Two of these lugs, one on each flank of an upright 50 mm square tube with 7 mm corner radii, carry the pivot of a lifting boom. The pivot pin is 25 mm in diameter with a 33 mm head, and its level axis lies 45 mm in front of the tube's face; the boom's rounded eye, 25 mm in radius, turns between the lugs. At rated load the pin brings up to 3.6 kN on the pair, of which up to 1.95 kN acts upright, and 600 lugs are needed a year.

The flanks already stand at the right distance for the boom, so a flat plate is all that is needed. It is laser cut from 8 mm S235.

Half of the 3.6 kN falls on each lug, and the pin presses on its hole with 1800 / (25 x 8) = 9 MPa. The upright part, 0.98 kN at 45 mm, bends the lug at the tube's face with 44 N m. Over a width of 45 mm that is 16 MPa.

The width comes from the pin rather than from the load. The round end of 22.5 mm radius leaves about 10 mm round the hole and backs the 33 mm head fully.

The root reaches 88 mm back from the hole. It covers 43 mm of the flank and stops where the tube's far corner starts to curve, so it lies flat for welding.

The hole, 25.25 mm, is drilled through both lugs after welding, so they line up.

The model, in FreeCAD:

```python
"""Pivot lug, lying flat: Z is the pin's axis, the root points to -X, and the tube's face is at X = -45."""

import FreeCAD as App
import Part
from FreeCAD import Vector

lug_t = 8
pivot_x = 450
lug_r, lug_from = 22.5, 362
boom_pin_d = 25
lug_play = 0.25
length = pivot_x - lug_from
r = lug_r
hole = boom_pin_d + lug_play
t = lug_t

sides = Part.makePolygon([
    Vector(0, r, 0),
    Vector(-length, r, 0),
    Vector(-length, -r, 0),
    Vector(0, -r, 0),
])
nose = Part.Arc(Vector(0, -r, 0), Vector(r, 0, 0), Vector(0, r, 0)).toShape()
profile = Part.Face(Part.Wire(sides.Edges + [nose]))

ear = profile.extrude(Vector(0, 0, t))
ear = ear.cut(Part.makeCylinder(hole / 2, t + 2, Vector(0, 0, -1)))

result = ear
Part.show(result)
```
